Can you do the seal under a plastic cap on our robot's wrist joints? Dust and coolant mist must stay out (IP54), and the cap comes off for service now and then.

The joint's barrel is 115 mm outside and is cut off by a plane tilted 20° from square, so the rim is an oval. Seen along the barrel's axis, the rim's flat runs from radius 55.2 to 57.5. The cap closes parallel to it and leaves a gap of 1.4 mm, measured along the barrel's axis. Four hooks on the cap pass down inside the rim and reach radius 54.8. Notches for a prying blade start at radius 58.2. The hooks only hold by their spring and catch, so the push on the cap should be gentle. Three joints an arm, 1,200 pieces a year.

A gentle push over an uneven moulded rim calls for soft foam, not solid rubber. I use 2 mm sheet. Square to the tilted rim the gap is 1.4 × cos 20° = 1.32 mm, which squeezes the sheet by 34 %. Self-adhesive backing keeps it on the cap's rim, so it comes away with the cap.

Flat sheet and a constant outline make it a die-cut part. The cut has to be oval: a circle seen along the axis is longer by 1/cos 20° = 1.064 in the tilted plane. The outline is therefore 123.4 × 116 mm, which is radius 58 seen along the axis. It covers the whole rim and stays 0.2 short of the notches.

The opening is 117.5 × 110.4 mm, radius 55.2 along the axis. That clears the hooks by 0.4 and still covers the rim's flat. The strip left is only about 3 mm wide, so it has to be laid on with care.

CAD program (CadQuery, mm):

```python
"""Small gasket."""

import math
import cadquery as cq

d, rear_bore = 115, 108
r = d / 2
SLANT = 20  # of the cap's seam
GASKET_FREE = 2
BARB = 0.8


def tan(angle):
    return math.tan(math.radians(angle))


def gasket_ovals(r, rear_bore):
    """Half axes of the outline and of the opening."""
    return [(half * math.hypot(1, tan(SLANT)), half) for half in (r + 0.5, rear_bore / 2 + BARB + 0.4)]


outline, opening = gasket_ovals(r, rear_bore)

result = cq.Workplane("XY").ellipse(*outline).ellipse(*opening).extrude(GASKET_FREE)
```
